When a dog wearing a chest-borne artificial leg lies down, the nylon shell under its breastbone meets the floor. This part takes that contact and spares both shell and floor.

- Seat: a flat face on the shell's underside, 46 mm across the body and 44 mm along it, with 20 mm corner radii. Nothing may overhang it.
- Room: up to 10 mm below the seat.
- Load: up to 100 N, many times a day, with some scraping.
- Wet ground, mud and cleaning.
- Must be cheap to replace when worn.
- 200 a year.

The seat is flat, so a flat pad is enough and needs no mould. I cut it by laser from closed-cell foam sheet, which doesn't soak up water from wet ground.

The outline repeats the seat, 46 × 44 mm with 20 mm corners. With corners that round, there is no point for a carpet or a claw to lift. Its area is about 1,680 mm², so 100 N presses with 0.06 MPa.

I make it 5 mm thick, half the room allowed, which leaves foam to wear away before the shell touches. It is glued on, and a worn pad is peeled off and replaced.

The part in OpenSCAD (millimetres):

```openscad
// Chest pad. Wear pad under the breastbone, for lying down.

$fn = 96;

PAD_T = 5;
PAD_WIDTH = 46;
PAD_LENGTH = 44;
PAD_CORNER = 20;

module rounded_rectangle(width, length, radius) {
    offset(r = radius)
        square([width - 2 * radius, length - 2 * radius], center = true);
}

linear_extrude(height = PAD_T)
    rounded_rectangle(PAD_WIDTH, PAD_LENGTH, PAD_CORNER);
```
